Six equal weights slide on a 47.6 mm stainless shaft to balance a telescope; together they must come to at least 105 kg, each must stay under 20 kg for one person to lift, and all must fit on 790 mm of shaft with room to move. Measured from the shaft's axis, each is held by a star knob, 46 mm across and 24 mm high, whose M10 stud reaches 31 mm beyond it and pushes a brass plunger: a 6.8 mm nose from 23.8 to 32 mm, then an 8.3 mm head to 49 mm. The plunger must not fall out when the weight is off the shaft. The shaft can hang upright, dew settles on everything, and 720 weights are needed a year.

Each weight needs at least 17.5 kg. A disc of 303 stainless, 203 mm across and 76 mm thick with a 48 mm bore, comes to 17.9 kg after the knob's pocket is cut. Six take 456 mm of shaft and leave 334 mm to slide in. Stainless needs no coating, which the shaft would scrape off inside the bore.

The knob sits in a 66 mm pocket in the rim, which gives fingers 10 mm round it and leaves 5 mm of steel at each face. Below it come an M10 thread, an 8.5 mm bore for the plunger's head and a 7 mm hole for its nose. The step between the last two keeps the plunger in.

Hanging upright, the weight pulls with 176 N. About 3 N m on the knob gives 1.5 kN, and at a friction of 0.15 on both sides of the shaft that holds 450 N.

The disc is turned from a sawn slug, with 3 mm edge chamfers for the hands, and polished.

CAD program (FreeCAD, mm):

```python
"""Counterweight. The 18 kg kind; a sunk knob drives a brass plunger against the shaft."""

import FreeCAD as App
import Part
from FreeCAD import Vector

PITCH = {3: 0.5, 4: 0.7, 5: 0.8, 6: 1, 8: 1.25, 10: 1.5, 12: 1.75, 16: 2, 20: 2.5, 30: 2, 40: 2}  # the last two are fine threads
BIG_KNOB_THREAD = 10
WEIGHT_D, WEIGHT_T, WEIGHT_BORE, WEIGHT_POCKET, FINGER_ROOM, PLUNGER_TOP = 203, 76, 48, 78, 66, 49
PLUNGER_NOSE = 7
PLUNGER_STEP = 32
PLUNGER_TRAVEL = 0.6
X = Vector(1, 0, 0)
Z = Vector(0, 0, 1)


def drill(shape, spot, out, d, depth):
    return shape.cut(Part.makeCylinder(d / 2, depth, spot, out * -1))


def core(d):
    return round((d - PITCH[d]) * 20 + 0.01) / 20


def half_section(points):
    """Half of a turned piece as (diameter, z); a third number chamfers that corner."""
    flat = [Vector(p[0] / 2, 0, p[1]) for p in points]
    cut = []
    for k, p in enumerate(points):
        ways = (flat[k - 1] - flat[k], flat[(k + 1) % len(flat)] - flat[k])
        cut += [flat[k] + w.normalize() * p[2] for w in ways] if len(p) > 2 else [flat[k]]
    return Part.Face(Part.makePolygon(cut + [cut[0]]))


def turn(points):
    return half_section(points).revolve(Vector(0, 0, 0), Z, 360)


mid = -WEIGHT_T / 2
weight = turn([(WEIGHT_BORE, 0, 1), (WEIGHT_D, 0, 3), (WEIGHT_D, -WEIGHT_T, 3), (WEIGHT_BORE, -WEIGHT_T, 1)])
# the finger room starts 1 mm outside the rim
weight = drill(weight, Vector(WEIGHT_D / 2 + 1, 0, mid), X, FINGER_ROOM, WEIGHT_D / 2 + 1 - WEIGHT_POCKET)
pocket = Vector(WEIGHT_POCKET, 0, mid)
weight = drill(weight, pocket, X, BIG_KNOB_THREAD, WEIGHT_POCKET - PLUNGER_TOP + 3)
weight = drill(weight, pocket, X, core(BIG_KNOB_THREAD), WEIGHT_POCKET - PLUNGER_STEP + PLUNGER_TRAVEL)
weight = drill(weight, pocket, X, PLUNGER_NOSE, WEIGHT_POCKET)

result = weight.removeSplitter()
Part.show(result)
```
